We need a non-return flap for the suction slots of a pool-cleaning robot. It lets water and dirt up into the tray, then shuts so that dirt stays in when the pump stops.

It lies on a flat plastic deck, 109 × 24 mm and 2.4 mm thick. Measured from the deck's centre, the opening runs 48.5 mm to each side lengthwise. Across, it runs from 3 mm on the near side to 9.2 mm on the far side. Three Ø3 holes lie 6.5 mm out on the near side, at −40, 0 and 40 mm lengthwise. Both faces of the deck can be reached at assembly.

The flap should stand open about 45° at a suction of 0.25 kPa, and close by itself. It lives in chlorinated or salted water with sand. We use 100,000 a year.

Suction of 0.25 kPa on the 97 × 12.2 mm opening gives only 0.30 N, about 6 mm from the bend, or 1.8 N mm. So the bend decides the part.

I press it in silicone, in one piece with its hinge. The plate is 1.2 mm thick, with a 3 mm wide groove along the near edge of the opening that leaves 0.7 mm. With a modulus near 2 MPa, bending that strip by 45° takes about 1.6 N mm. At the full 1.2 mm it would take five times as much, and open by only about 10°. The same strip springs the flap closed.

The plate is 105 × 23 mm, so it overlaps the opening by 4 mm at the ends and 2.8 mm at the far edge. Behind the hinge it thickens to 2.2 mm over the holes. Three Ø3.1 pegs with 0.5 mm barbs catch under the deck, so no screws are needed. Each peg is pulled through from below by a tail of Ø2.5 × 12 mm, into which its cone runs out. A cone that ends in a bare Ø1.6 tip jams in its Ø3 hole after 1.5 mm, and the tip stops 0.9 mm short of the deck's underside, where nothing can grip it. Pushed from above, the soft peg swells and jams. With the tail, 10 mm shows below the deck to pull by; it is trimmed off afterwards. The barbs are soft enough to strip from a plain mould.

The model, in build123d:

```python
"""Inlet flap."""

import functools
from build123d import *

RIB_DRAFT = 0.6
INLET_L = 105
INLET_W = 20
INLET_WALL = 2.4
INLET_LEDGE, INLET_PEG_XS, INLET_PEG_D, INLET_FLAP_T, INLET_HINGE_T = 7, (-40, 0, 40), 3, 1.2, 0.7
INLET_TAIL_D, INLET_TAIL_L = 2.5, 12
ADD = Mode.ADD
CUT = Mode.SUBTRACT


def outline(*corners, plane=Plane.XY):
    """A closed sketch through corners (x, y) or (x, y, radius)."""
    points = [c[:2] for c in corners]
    if sum(a[0] * b[1] - a[1] * b[0] for a, b in zip(points, points[1:] + points[:1])) < 0:
        points.reverse()
    with BuildSketch(plane) as sketch:
        Polygon(*points, align=None)
        for x, y, *radius in corners:
            if radius and radius[0]:
                fillet(sketch.vertices().sort_by_distance((x, y, 0))[0], radius[0])
    return sketch.sketch


def spun(*corners, arc=360):
    """A body of revolution about Z from corners (r, z); a part of a turn lies evenly about +X."""
    with BuildPart() as body:
        revolve(outline(*corners, plane=Plane.XZ.rotated((0, 0, -arc / 2 if arc < 360 else 7))), Axis.Z, arc)
    return body.part


def slab(x0, x1, y0, y1, z0, z1, r=0, draft=RIB_DRAFT):
    """A rectangular body of the given size at z0, tapering toward z1."""
    with BuildPart() as body:
        extrude(outline((x0, y0, r), (x1, y0, r), (x1, y1, r), (x0, y1, r), plane=Plane.XY.offset(z0)), z1 - z0, taper=draft)
    return body.part


def pad(*sizes, mode=ADD, **shape):
    """A rib, pad or pocket at each current location."""
    add(slab(*sizes, **shape), mode=mode)


FLAP_ROOT_Y = INLET_LEDGE - INLET_W / 2 - 0.5


@functools.cache
def make_inlet_flap():  # lies on the inlet's deck, and lifts with the flow
    edge, peg = INLET_W / 2 + 2, INLET_PEG_D / 2 + 0.05
    with BuildPart() as flap:
        pad(-INLET_L / 2, INLET_L / 2, -edge + 1, edge, 0, INLET_FLAP_T, r=2, draft=0)
        pad(-INLET_L / 2 + 1, INLET_L / 2 - 1, -edge + 2, FLAP_ROOT_Y - 1, INLET_FLAP_T, 2.2, r=1, draft=0)
        pad(-INLET_L, INLET_L, FLAP_ROOT_Y - 1, FLAP_ROOT_Y + 2, INLET_HINGE_T, INLET_FLAP_T, mode=CUT, draft=0)  # a thin hinge lets 0.25 kPa open it
        with Locations(*[(x, INLET_LEDGE / 2 - INLET_W / 2) for x in INLET_PEG_XS]):  # barbs that are pulled through the deck by their tails, which are then trimmed off
            add(spun((0, 0.2), (peg, 0.2), (peg, -INLET_WALL), (peg + 0.5, -INLET_WALL), (peg + 0.5, -INLET_WALL - 0.4), (INLET_TAIL_D / 2, -INLET_WALL - 3),
                      (INLET_TAIL_D / 2, -INLET_WALL - 3 - INLET_TAIL_L), (0, -INLET_WALL - 3 - INLET_TAIL_L)))
    return flap.part


result = make_inlet_flap()
```
